The outer shell of a boxing toy's right forearm carries the fist and joins two bars of the arm's linkage. Origin on the elbow axis, x outward, y rearward along the forearm, z up, in mm.

- Elbow: the upper arm has a bore of about 5 mm from x 2.95 to 8.3.
- Link: bore 4.6 mm, x 1.6 to 4.4, at y 11.66, z 4.88.
- Both are kept by 2.3 x 10 mm washer-head screws driven from the inner side.
- The fist fills the inner side up to x 8.6, from y -17.6 forward to y -48. Its 2 mm screw is at y -24, z -3.6, where its seat ends at x 5.5. It has an open pocket from z -8.8 to 7 and y -44.3 to -30.6.
- A finger pushes the knuckles with 30 N, 48 mm from the elbow. With the arm at rest, that puts about 115 N on the link pivot and 145 N on the elbow. Lifting the fist square to the forearm with the arm at full punch, where the link pulls only 7.7 mm from the elbow axis, puts about 190 N and 215 N there.
- 850 mm drop. 100,000 a year.

The pivots take far more than the 30 N, so the posts decide this part. The elbow post is 4.8 mm thick and stands on a 5.7 mm root at x 8.5. With 215 N acting 2.9 mm from that root, ABS alone would see about 57 MPa, past its limit of about 40. The 1.9 mm pilot therefore runs on past the root, so the steel screw, with its core of about 1.6 mm, crosses it and takes a little over half of the bending. That leaves the ABS about 27 MPa. The 4.4 mm link post is built the same way. A rib across the shell braces each post.

The shell is one ABS moulding, an open box with 1.5 mm walls, its rim at x 8.6 where the fist begins. All posts point inward, along the mould's opening.

The fist's boss meets its seat at x 5.5. A cross rib reaches 1.8 mm past the rim into the fist's pocket with 0.14 mm of room above and below, so one screw is enough to hold the fist straight.

CAD program (build123d, mm):

```python
"""Right forearm. It is drawn as the left one, with x outward, and mirrored at the end, so outward is -x in the result."""

import math
from functools import cache
from build123d import *

def rect(u0, u1, v0, v1):
    return [(u0, v0), (u1, v0), (u1, v1), (u0, v1)]


def octagon(u0, u1, v0, v1, corner):
    return [(u0 + corner, v0), (u1 - corner, v0), (u1, v0 + corner), (u1, v1 - corner), (u1 - corner, v1), (u0 + corner, v1), (u0, v1 - corner), (u0, v0 + corner)]


DRAFT = 1.0
FINE_DRAFT = 0.6
TAPER, FINE_TAPER = math.tan(math.radians(DRAFT)), math.tan(math.radians(FINE_DRAFT))
PILOT = 1.7
BOSS = 4.2
PLAY = 0.2
UPPER_ARM = 31.5
HANG = 4
FOREARM_PITCH = 30
LINK_LENGTH = 29.5  # shorter than the upper arm, so the forearm tips down by about 5 degrees in a full punch
LINK_OFFSET = (12.4, -3.6)
LINK_X = (1.6, 4.4)
POST = 4.8
ELBOW_SEAT = 2.8
ARM_FACE = 8.3
FOREARM_RIM = 8.6
FOREARM = dict(edge=0.5, x=[(0, octagon(-24, 16.8, -11.6, 8.4, 2)), (12.4, octagon(-24, 16.8, -11.6, 8.4, 2)), (16.6, octagon(-20.6, 13.4, -8.2, 6.4, 1.4))])
GUARD_OUTLINE = [(-47, -11.6), (-36, -13.2), (-19.5, -13.8), (-17.4, -11), (-17.4, 9), (-21, 11.4), (-35, 10.6), (-46.4, 8), (-48.8, 3), (-48.8, -7)]
GUARD = dict(edge=0.6, x=[(0, GUARD_OUTLINE), (12, GUARD_OUTLINE), (15, [(-45, -8.6), (-35.6, -10), (-21, -10.5), (-19.4, -8.4), (-19.4, 6.6), (-22, 8.4), (-34.6, 7.8), (-44.6, 5.6), (-46.6, 1.6), (-46.6, -5)])])
GUARD_PANEL = [(-45, -5), (-39, -4.4), (-36, -2.8), (-29, -2.6), (-26.5, -4), (-24, -4), (-24, 4.6), (-26.5, 4.6), (-29, 2.8), (-36, 1.6), (-39, 2.4), (-45, 1.8)]
GUARD_NOTCH = [(7, -38), (10.6, -35.4), (10.6, -29), (7, -26.4)]
FOREARM_LIP = dict(edge=0.3, side=octagon(-22, 17.4, -12.2, 9, 2.2), plan=rect(0, 10.2, -60, 60))
GUARD_LIP = dict(edge=0.35, side=[(-47.2, -12), (-41, -13), (-41, 9.8), (-46.6, 8.5), (-49.3, 3.2), (-49.3, -7.2)], plan=[(0, -60), (11.2, -60), (11.2, -30), (0, -30)])
FIST_SCREW, FIST_BOSS_END = (-24.0, -3.6), 5.5
CUT = Mode.SUBTRACT


def spot(axis, u, v, level):
    return {"x": (level, u, v), "y": (u, level, v), "z": (u, v, level)}[axis]


def polar(radius, angle, about=(0, 0)):
    return (about[0] + radius * math.cos(math.radians(angle)), about[1] + radius * math.sin(math.radians(angle)))


def dot(a, b):
    return sum(p * q for p, q in zip(a, b))


def solid_of(loops):
    return Solid(Shell([Face(Wire.make_polygon(loop)) for loop in loops]))


def facets(planes):
    """The outline of each face of the convex body that the planes (normal, distance) bound."""
    found = []
    for normal, distance in planes:
        frame = Plane(Vector(normal) * distance, z_dir=normal)
        loop = [tuple(frame.origin + frame.x_dir * u + frame.y_dir * v) for u, v in rect(-400, 400, -400, 400)]
        for other, limit in planes:
            gaps, kept = [dot(p, other) - limit for p in loop], []
            for p, q, g, h in zip(loop, loop[1:] + loop[:1], gaps, gaps[1:] + gaps[:1]):
                kept += [p] * (g < 1e-7)
                if min(g, h) < -1e-7 and max(g, h) > 1e-7:
                    kept.append(tuple(a + (b - a) * g / (g - h) for a, b in zip(p, q)))
            loop = kept
        loop = [p for p, q in zip(loop, loop[1:] + loop[:1]) if math.dist(p, q) > 1e-5]
        if len(loop) > 2 and not any(dot(normal, n) > 1 - 1e-10 for n, _, _ in found):
            found.append((normal, distance, loop))
    return found


def block(form, wall=0.0, pull="y", parting=None):
    """A faceted body: what its front, side and plan outlines and its sections along x, y or z have in common.
    Its edges are broken by form["edge"], and it is drafted both ways from the parting. With wall: the room inside."""
    stacks = [(axis, [(0, form[view]), (1, form[view])]) for view, axis in (("side", "x"), ("front", "y"), ("plan", "z")) if view in form]
    planes = []
    for axis, rows in stacks + [(axis, form[axis]) for axis in "xyz" if axis in form]:
        for (a, low), (b, high) in zip(rows, rows[1:]):
            middle = Vector(spot(axis, *(sum(c) / len(low) for c in zip(*low)), a))
            for k in range(len(low)):
                p, q, r, s = (Vector(spot(axis, *line[i], level)) for line, level in ((low, a), (high, b)) for i in (k - 1, k))
                normal = (q - p + s - r).cross(r + s - p - q).normalized()
                normal = normal * math.copysign(1, normal.dot(p - middle))
                planes.append((tuple(normal), normal.dot(p + q + r + s) / 4))
    planes += [(spot(axis, 0, 0, way), way * form[axis][end][0]) for axis in "xyz" if axis in form for way, end in ((-1, 0), (1, -1))]
    if "edge" in form and not wall:
        faces = facets(planes)
        for k, (n, d, loop) in enumerate(faces):
            for m, e, _ in faces[:k]:
                if dot(n, m) < 0.85 and sum(abs(dot(p, m) - e) < 1e-5 for p in loop) > 1:
                    mitre = Vector(n) + Vector(m)
                    planes.append((tuple(mitre.normalized()), (d + e) / mitre.length - form["edge"] * math.sqrt((1 - dot(n, m)) / 2)))
    k, drafted = "xyz".index(pull), []
    for normal, distance in planes:
        if parting is None or abs(normal[k]) > TAPER:
            drafted.append((normal, distance - wall))
            continue
        for way in (-1, 1):
            lean = Vector([way * TAPER if i == k else c for i, c in enumerate(normal)])
            drafted.append((tuple(lean.normalized()), (distance - wall + (way * TAPER - normal[k]) * parting) / lean.length))
    return solid_of(loop for _, _, loop in facets(drafted))


def inset(outline, by):
    """The outline with every side moved inward."""
    turn = math.copysign(1, sum(p[0] * q[1] - p[1] * q[0] for p, q in zip(outline, outline[1:] + outline[:1])))
    inward = [(turn * (p[1] - q[1]) / math.dist(p, q), turn * (q[0] - p[0]) / math.dist(p, q)) for p, q in zip(outline, outline[1:] + outline[:1])]
    return [tuple(c + by * (a + b) / (1 + dot(n, m)) for c, a, b in zip(p, n, m)) for p, n, m in zip(outline, inward[-1:] + inward, inward)]


def tiers(axis, outline, rows):
    """An outline raised along the axis through rows of (level, inset)."""
    rings = [[spot(axis, *p, level) for p in inset(outline, by)] for level, by in rows]
    return solid_of([rings[0], rings[-1], *([a[k - 1], a[k], b[k], b[k - 1]] for a, b in zip(rings, rings[1:]) for k in range(len(a)))])


def prism(axis, outline, root, tip, draft=FINE_DRAFT):
    """A rib, pad or pocket: the outline at its root, narrowing by the draft toward its tip."""
    return tiers(axis, outline, [(root, 0), (tip, abs(tip - root) * math.tan(math.radians(draft)))])


def slab(x0, x1, y0, y1, z0, z1):
    return prism("z", rect(x0, x1, y0, y1), z0, z1, 0)


def turned(axis, at, rows):
    """A round body about the axis through rows of (level, diameter)."""
    outline = [(0, 0, rows[0][0]), *((d / 2, 0, level) for level, d in rows if d), (0, 0, rows[-1][0])]
    return Plane(spot(axis, *at, 0), z_dir=spot(axis, 0, 0, 1)) * Solid.revolve(Face(Wire.make_polygon(outline)), 360, Axis.Z)


def peg(axis, at, d, root, tip, draft=FINE_DRAFT):
    """A boss, pin or cored hole: d at its root, narrowing by the draft toward its tip."""
    return turned(axis, at, [(root, d), (tip, d - 2 * abs(tip - root) * math.tan(math.radians(draft)))])


def pilot(axis, at, mouth, end, d=PILOT):
    """A cored hole for a tapping screw, with a lead-in."""
    return turned(axis, at, [(mouth, d + 0.5), (mouth + math.copysign(0.3, end - mouth), d), (end, d - 2 * abs(end - mouth) * FINE_TAPER)])


def panel(axis, outline, start, end, form, depth, **draft):
    """A shallow recess that follows a block's face."""
    return prism(axis, outline, start, end, 0) - Pos(spot(axis, 0, 0, math.copysign(depth, end - start))) * block(form, **draft)


ELBOW = polar(UPPER_ARM, -90 - HANG)
LINK_LEVER = Vector(polar(LINK_LENGTH, -90 - HANG, LINK_OFFSET)) - Vector(ELBOW)  # from the elbow to the link's eye
LINK_ON_FOREARM = tuple(LINK_LEVER.rotate(Axis.Z, FOREARM_PITCH))[:2]
ARM_PILOT = 1.9
LINK_POST = 4.4


def forearm_blocks(wall=0.0):
    return block(FOREARM, wall, "x", FOREARM_RIM) + block(GUARD, wall, "x", FOREARM_RIM)


def guard_notch():
    return prism("z", GUARD_NOTCH, -10.2, -16, 0)


@cache
def make_left_forearm():
    with BuildPart() as part:
        add([forearm_blocks(), *(block(form, 0, "x", FOREARM_RIM) for form in (GUARD_LIP, FOREARM_LIP))])
        add([forearm_blocks(1.5), guard_notch(), slab(-9, FOREARM_RIM, -60, 30, -30, 30), panel("x", GUARD_PANEL, 15.2, 14, GUARD, 0.4, pull="x", parting=FOREARM_RIM)], mode=CUT)
        # Posts of the elbow and the link, the fist's boss and its locating rib
        add([turned("x", (0, 0), [(15.6, 5.9), (ARM_FACE + PLAY, 5.7), (ARM_FACE + PLAY, POST + 0.04), (ELBOW_SEAT, POST - 0.08)]), peg("x", FIST_SCREW, BOSS + 0.2, 14.2, FIST_BOSS_END),
             turned("x", LINK_ON_FOREARM, [(16, 6.8), (LINK_X[1] + 0.15, 6.5), (LINK_X[1] + 0.15, LINK_POST + 0.03), (LINK_X[0] - 0.15, LINK_POST - 0.04)]) & (forearm_blocks(0.7) + slab(0, 12, 0, 16.2, -5, 8.3)),
             prism("x", rect(-38, -36.6, -8.7, 6.9), 14.2, 6.8) & (forearm_blocks(0.7))])
        add([prism("x", rect(y, y + 1, -10.6, -7.6), 15.6, FOREARM_RIM) & forearm_blocks(0.7) for y in (-5, 5)])
        add([prism("x", rect(y - 0.65, y + 0.65, -11.2, 8), 15.6, FOREARM_RIM + PLAY) & forearm_blocks(0.7) for y in (0, LINK_ON_FOREARM[0])])  # they brace the posts
        add([pilot("x", (0, 0), ELBOW_SEAT, 14.6, ARM_PILOT), pilot("x", LINK_ON_FOREARM, LINK_X[0] - 0.15, 13, ARM_PILOT), pilot("x", FIST_SCREW, FIST_BOSS_END, 13.4)], mode=CUT)
    return part.part


left = make_left_forearm()

with BuildPart() as part:
    add(left.mirror(Plane.YZ))

result = part.part
```
